- Swings a leather splitter's roller away from its blade when pressed by hand.
- Datum: middle of the pivot axis; y towards the hand through the roller's axis, z up, square to y.
- Pivots: M5 screws outside two uprights, whose outer faces are at x = ±53.5, with 1 mm washers between.
- Roller axle: 109.2 mm long, at y = 31, held by an M4 countersunk screw at each end.
- Springs: one each side, on an M4 screw at y = 73, z = 4, with a lighter and a heavier position wanted. In the middle position, less the lever's own weight, they resist with up to 5.4 Nm together.
- Stops: domed screws press down at x = ±58, y = 19, z = 8.5, with 500 N each. Dowels press up at y = 14, z = -8.5, from the uprights out to x = ±57.
- Hand: opens it at 60 N or less with the springs in the middle position; may heave with 150 N.
- Room: x = ±62, y up to 124.
- Damp hands; 3,000 a year.

The hand force sets the length: 5.4 Nm at 60 N needs at least 90 mm. I put the middle of the grip at 107.5 mm, which brings it down to 50 N.

One strip of 304 stainless, 5 x 17 mm, makes both arms and the grip with two bends. Their inside radius is 6.5 mm, 1.3 times the thickness. The 17 mm width puts the edges where the stops touch. The 5 mm thickness is for the axle screws: their countersinks are about 2.9 mm deep and leave 2.1 mm of metal.

The arms stand 109.2 mm apart, so the axle fills the space and leaves 0.1 mm beside each washer. Both arms are drilled in one jig after bending, which keeps the pivot and axle holes in line.

Three 4.3 mm spring holes, 10.5 mm apart, give the choice of pull. A 150 N heave puts 75 N on each arm, 88.5 mm beyond the stop screw: about 28 MPa there.

The model, in FreeCAD:

```python
"""Handle."""

import FreeCAD as App
import Part
from FreeCAD import Vector

CLEAR = {3: 3.4, 4: 4.3, 5: 5.3, 8: 9}
WASHER_T = 1
UPRIGHT_T = 6
UPRIGHT_X = 50.5
UPRIGHT_OUT = UPRIGHT_X + UPRIGHT_T / 2
PIVOT_PLAY = 0.1  # on each side of an arm: the nut locks its screw in the upright's thread and leaves the arm free
ARM_T, ARM_W, ARM_L, ARM_BEND_R = 5, 17, 110, 6.5
ARM_NOSE, ARM_NOSE_R = 8, (1, 4)  # radii of the lower and the upper corner
ARM_IN = UPRIGHT_OUT + WASHER_T + PIVOT_PLAY
ARM_OUT = ARM_IN + ARM_T
PIVOT_HOLE, AXLE_AT = 5.1, 31
ANCHOR_AT, ANCHOR_UP, ANCHOR_STEP = 73, 4, 10.5
ANCHOR_THREAD = 4
AXLE_THREAD = 4
AXLE_SINK = 10

ARM_HOLES = [(0, 0, PIVOT_HOLE), *[(ANCHOR_AT + k * ANCHOR_STEP, ANCHOR_UP, CLEAR[ANCHOR_THREAD]) for k in (-1, 0, 1)]]


def edges_at(shape, y, z):
    """The edges whose middle lies at y and z."""
    return [
        e for e in shape.Edges
        if abs(e.CenterOfMass.y - y) < 1e-4 and abs(e.CenterOfMass.z - z) < 1e-4
    ]


def bent(half_width, length, radius):
    """A block from the nose to length, rounded at its two far corners."""
    block = Part.makeBox(
        2 * half_width, ARM_NOSE + length, ARM_W, Vector(-half_width, -ARM_NOSE, -ARM_W / 2)
    )
    return block.makeFillet(radius, edges_at(block, length, 0))


handle = bent(ARM_OUT, ARM_L, ARM_BEND_R + ARM_T).cut(bent(ARM_IN, ARM_L - ARM_T, ARM_BEND_R))

for corner, radius in zip((-ARM_W / 2, ARM_W / 2), ARM_NOSE_R):
    handle = handle.makeFillet(radius, edges_at(handle, -ARM_NOSE, corner))

for y, z, d in ARM_HOLES:
    handle = handle.cut(Part.makeCylinder(d / 2, 2 * ARM_OUT, Vector(-ARM_OUT, y, z), Vector(1, 0, 0)))

for side in (-1, 1):
    at, inward = Vector(side * ARM_OUT, AXLE_AT, 0), Vector(-side, 0, 0)
    handle = handle.cut(Part.makeCylinder(CLEAR[AXLE_THREAD] / 2, ARM_T, at, inward))
    handle = handle.cut(Part.makeCone(AXLE_SINK / 2, 0, AXLE_SINK / 2, at, inward))

result = handle
Part.show(result)
```
